- One of two supports that hold a seat plate above the deck of a passenger robot; 200 a year.
- Datum: the front frame bolt, y rearward, in mm.
- M8 bolts pass down through seat plate, support and deck into the frame at y 0 and 298.
- The seat pan is held by M5 screws at y -61 and 229, on the same line. They need a thread here.
- The seat plate runs from y -126 to 311. The cushion on it reaches further forward, to y -185.
- Between the two supports lies the foot of the backrest: 10 mm thick, with screw heads 3.3 mm high. From y 293 it bends upward, with an inner radius of 40 mm. The seat plate must clear it.
- That foot's edge is 31 mm from the bolt line on one side; deck screw heads begin 14 mm from it on the other.
- Load: a 100 kg rider, who may sit right on the front edge.

Clearance comes first: 10 + 3.3 mm have to fit under the seat plate, so the support is 16 mm high and leaves 2.7 mm over the screw heads. At the plate's rear edge, where the foot already bends upward, 1.7 mm is left. At 20 mm wide it stays clear of its neighbours on both sides, with 5.5 mm of metal beside each 9 mm bolt hole.

That is a stock flat bar of 6061-T6. Sawn to 412 mm, then drilled and tapped in a jig, it needs no machining of its faces.

It reaches 101 mm ahead of the front bolt to carry the seat's front edge. If the rider's weight rests right at the cushion's edge, 185 mm ahead of the bolt, each rail takes about 500 N, or 93 N·m at the bolt. With the hole taken out, 11 x 16 mm remain, and the stress is about 197 MPa, 71% of the yield of 276 MPa.

The pan's M5 threads go right through, so chips fall out and no depth needs checking.

CAD program (build123d, mm):

```python
"""Seat rail. z = 0 lies on the deck; y = 0 lies 99 mm behind the front frame bolt."""

from functools import cache
from build123d import *

HIP_FRONT, HIP_REAR = -200, 300
ROLL_SET = 92  # along y, from a leg's hip axis to the face of the drive that carries the leg
CLEAR = {3: 3.4, 4: 4.5, 5: 5.5, 6: 6.6, 8: 9.0}
GAP = 2
MIDDLE_Y = (HIP_FRONT + HIP_REAR) / 2
FRAME_T = 14
FRAME_Y = (HIP_REAR - HIP_FRONT) / 2 - ROLL_SET - GAP  # outer face from the middle
SEAT_BOLT_X = 118
SEAT_RAIL, SEAT_RAIL_Y = (20, 16), (-200, 212)
PAN_SCREWS = [(x, y) for x in (-SEAT_BOLT_X, SEAT_BOLT_X) for y in (-160, 130)]


def on(points, z):
    return Locations(*[(x, y, z) for x, y in points])


FRAME_MIDS = [MIDDLE_Y + way * (FRAME_Y - FRAME_T / 2) for way in (-1, 1)]
SEAT_RAIL_TAPS = [y for x, y in PAN_SCREWS if x > 0]


@cache
def make_seat_rail():
    with BuildPart() as part:
        with Locations((0, SEAT_RAIL_Y[0], 0)):
            Box(SEAT_RAIL[0], SEAT_RAIL_Y[1] - SEAT_RAIL_Y[0], SEAT_RAIL[1], align=(Align.CENTER, Align.MIN, Align.MIN))
        for d, spots in ((CLEAR[8], FRAME_MIDS), (5, SEAT_RAIL_TAPS)):
            with on([(0, y) for y in spots], SEAT_RAIL[1]):
                Hole(d / 2)
    return part.part


result = make_seat_rail()
```
